Job: keep rain and hose water (IP66) out of a cable gland by closing on the cable's outer sheath, anywhere from 9.5 to 14.8 mm, at -50 to +70 °C.

The seal is squeezed lengthwise between two brass seats. Take the sleeve's end face as datum.
- Sleeve: a seat sinks into that face from 18.8 to 15 mm across, sloping 30° from the face.
- Thrust ring: the same seat, facing back, its face at 7.0 mm. It moves up to 3 mm toward the sleeve on the thinnest cable.
- Nut: surrounds the seal with a smooth, greased 21.2 mm chamber, which turns. From 6.4 to 7.0 mm the chamber narrows to 20 mm. Its M21 x 1 thread, 19.9 mm at the crests, ends 0.5 mm past the datum.

The seal is folded in through that thread by hand and must not drop out when the nut is taken off. It should open again when the nut is slackened. We need 20,000 a year.

Silicone of 55 Shore A folds in easily, stays soft in the cold and springs open again.

The rim is 21 mm across, wider than the thread's 19.9 mm crests, so the thread keeps the seal in. It is 7 mm long, and 0.7 mm chamfers let its full width start behind the thread and end before the chamber narrows. The chamfer itself still overlaps the last crest by 0.3 mm a side, until the nut has moved in by about as much; the soft rubber gives way there. Both ends slope at 30° to match the seats, which push the rubber inward as they close.

The bore is 15 mm, to pass the thickest sheath. A bead narrows it to 13.2 mm in the middle so that thin sheaths are met early, after an estimated 2.6 mm on 9.5 mm cable. The price is that a 14.8 mm sheath has to be pushed through the bead. A shallow waist, 0.5 mm deep, runs round the outside.

Compression moulding suits the shape: the parting line lies where one chamfer meets the rim's full width, 0.7 mm from the end face, the waist strips out of the cavity and the bead off the pin. Sealing at both ends of the range is to be tested.

CAD program (FreeCAD, mm):

```python
"""Outer seal."""

import FreeCAD as App
import Part
from FreeCAD import Vector
from math import radians, tan

SEAT_SLOPE = tan(radians(30))  # the seats wedge the seal inward
LEAD_IN = 0.7
CABLE_BORE = 15  # sleeve, seal and nut slide over the outer sheath
OUTER_SEAL_D = 21  # wider than the crests of the nut's thread, which keep it in
OUTER_SEAL_L = 7  # at its rim; chamfered, so that its full width lies clear of that thread
OUTER_SEAT_D, OUTER_TIP_D = 18.8, 15.6
BEAD_BORE, BEAD_TIP_L, BEAD_ROOT_L = 13.2, 0.8, 3  # a bead in the bore meets thin sheaths early
WAIST_R, WAIST_DEPTH = 0.6, 0.5


def rise(wide, narrow, slope):
    """The length of a slope between two diameters."""
    return (wide - narrow) / 2 * slope


def profile(*points):
    """A half section through (diameter, z) points, closed along the axis."""
    outline = [(0, points[0][1]), *points, (0, points[-1][1]), (0, points[0][1])]
    return Part.Face(Part.makePolygon([Vector(d / 2, 0, z) for d, z in outline]))


tip, middle = rise(OUTER_SEAT_D, OUTER_TIP_D, SEAT_SLOPE), OUTER_SEAL_L / 2
seal = profile((OUTER_TIP_D, -tip), (OUTER_SEAT_D, 0),
               (OUTER_SEAL_D - 2 * LEAD_IN, 0), (OUTER_SEAL_D, LEAD_IN),
               (OUTER_SEAL_D, OUTER_SEAL_L - LEAD_IN), (OUTER_SEAL_D - 2 * LEAD_IN, OUTER_SEAL_L),
               (OUTER_SEAT_D, OUTER_SEAL_L), (OUTER_TIP_D, OUTER_SEAL_L + tip)
               ).revolve(Vector(0, 0, 0), Vector(0, 0, 1), 360)
# Bore with its bead
bore = profile((CABLE_BORE, -tip), (CABLE_BORE, middle - BEAD_ROOT_L / 2),
               (BEAD_BORE, middle - BEAD_TIP_L / 2), (BEAD_BORE, middle + BEAD_TIP_L / 2),
               (CABLE_BORE, middle + BEAD_ROOT_L / 2), (CABLE_BORE, OUTER_SEAL_L + tip)
               ).revolve(Vector(0, 0, 0), Vector(0, 0, 1), 360)
seal = seal.cut(bore)
# Waist
seal = seal.cut(Part.makeTorus(OUTER_SEAL_D / 2 - WAIST_DEPTH + WAIST_R, WAIST_R, Vector(0, 0, middle)))

result = seal
Part.show(result)
```
